A chain idler at the end of a pallet conveyor turns on its own ball bearings, whose inner ring has a 17 mm bore and is 36 mm long. We need 200 pins a year to hold it. With the inner support's face as zero, the ring reaches from 0 to 36 mm and the chain's load of 4.9 kN acts at 20 mm. An outer support plate stands from 42 to 50 mm and has a hole of 24.4 mm, through which the pin is fitted and removed. An M10 screw comes through the inner support to draw the pin tight, and the ring must be clamped by it. Outside, an M5 screw fixes a keeper to the pin's end, flush with the plate. Frost and damp are normal.

Fitted from outside, the pin needs a thin shank for the bearing and a head that fills the outer plate's hole. The head is 24 mm across and 14 mm long, so it bridges the gap from the ring to the plate's outer face. Its shoulder presses on the ring.

The shank is 16.96 mm, a sliding fit in the bore. It starts 0.3 mm behind the inner support's face, so the M10 screw clamps the ring and not the pin's end.

Held at both ends, the pin bends with 4,900 × 20 × 26/46 = 55 Nm. The M10 thread, 22 mm deep, reaches under the load and hollows the section; what remains sees about 130 MPa. C45 takes that without hardening.

All of it is round, so it is turned from bar, with an M5 thread 10 mm deep in the head for the keeper. Zinc plating guards against the damp.

The model, in FreeCAD:

```python
"""Idler pin."""

import FreeCAD as App
import Part
from FreeCAD import Vector

Z = Vector(0, 0, 1)
PITCH = {4: 0.7, 5: 0.8, 6: 1, 8: 1.25, 10: 1.5, 12: 1.75, 14: 2, 16: 2}
LEAD_IN, FIT = 0.5, 0.02  # the shank's radius is FIT under that of the bore
PIN_D = 17
PIN_L = 36
PIN_HEAD = 24
END_PIN_HEAD_L = 14


def drill(shape, d, depth, start, way):
    return shape.cut(Part.makeCylinder(d / 2, depth, start, way))


def tap(shape, d, depth, start, way):
    """Blind tapped hole: the thread, and the core hole three pitches deeper."""
    shape = drill(shape, d, depth, start, way)
    return drill(shape, core(d), depth + 3 * PITCH[d], start, way)


def core(d):
    return {8: 6.8, 12: 10.2}.get(d, d - PITCH[d])


def turned(*profile):
    """Revolves a profile of (radius, z) about Z."""
    points = [Vector(r, 0, z) for r, z in profile]
    face = Part.Face(Part.makePolygon(points + points[:1]))
    return face.revolve(Vector(0, 0, 0), Z, 360)


PIN_TAP, KEEPER_TAP, PIN_SHORT = 22, (5, 10), 0.3  # a pin is short of its plate, so that its screw clamps the inner ring


def pin_profile(head):
    r, top = PIN_D / 2 - FIT, PIN_L + head
    return [
        (0, PIN_SHORT),
        (r - LEAD_IN, PIN_SHORT),
        (r, PIN_SHORT + LEAD_IN),
        (r, PIN_L),
        (PIN_HEAD / 2, PIN_L),
        (PIN_HEAD / 2, top - LEAD_IN),
        (PIN_HEAD / 2 - LEAD_IN, top),
        (0, top),
    ]


part = turned(*pin_profile(END_PIN_HEAD_L))
part = tap(part, 10, PIN_TAP, Vector(0, 0, PIN_SHORT), Z)
part = tap(part, *KEEPER_TAP, Vector(0, 0, PIN_L + END_PIN_HEAD_L), -Z)

result = part
Part.show(result)
```
